This plate is the chassis of a small two-wheeled kit robot of about 480 g, and everything is screwed to it with M3. From its centre, with x to the rear, the fixings are: a skid at (-45, 0); posts at (-55, ±5), (-5, ±5), (5, ±15) and (55, ±15); motor brackets at (15, ±25) and (45, ±25); a battery case at (45, ±5) and (55, ±5). The wheels' inner faces stand at y = ±41.8 and the battery case's front at x = 59.2. The motor brackets stiffen the plate behind x = 1. A knock can put 20 N on the skid. Pupils also reuse the plate in other models on a 10 mm grid. It lives indoors, and 20,000 are needed a year.

Every fixing but the skid falls on a 10 mm grid that straddles the centre lines, so I drill the whole grid, 12 × 8 holes of 3.2 mm. One more row and column on the centre lines take the skid and centred parts in other models. That makes 117 holes, with 1.8 mm left between the closest.

With 4 mm beyond the outer holes the plate is 118 × 78 mm. It clears the wheels by 2.8 mm and the battery case by 0.2 mm.

The material is 1.6 mm FR4, drilled and routed from a panel, which needs no die and weighs about 24 g. With 20 N on the skid, 45 mm from the last free column of holes, the moment is 900 N mm. Nine holes leave 49 mm of width, or 21 mm³, so the stress is 43 MPa, far below what the laminate bears. The corners have a 2.5 mm radius for children's hands.

The part in CadQuery (millimetres):

```python
"""Base plate."""

import cadquery as cq

GRID, MARGIN, BOLT_HOLE, BOARD_T = 10, 4, 3.2, 1.6
BASE_ROWS, BASE_COLUMNS, PLATE_R = 12, 8, 2.5


def row(count, pitch=GRID):
    return [(k - (count - 1) / 2) * pitch for k in range(count)]


def span(holes):
    return (holes - 1) * GRID + 2 * MARGIN


bolt_holes = [(x, y) for x in [*row(BASE_ROWS), 0] for y in [*row(BASE_COLUMNS), 0]]

plate = (
    cq.Workplane("XY")
    .rect(span(BASE_ROWS), span(BASE_COLUMNS))
    .extrude(BOARD_T)
    .edges("|Z")
    .fillet(PLATE_R)
    .faces(">Z")
    .workplane(origin=(0, 0, BOARD_T))
    .pushPoints(bolt_holes)
    .hole(BOLT_HOLE)
)

result = plate
```
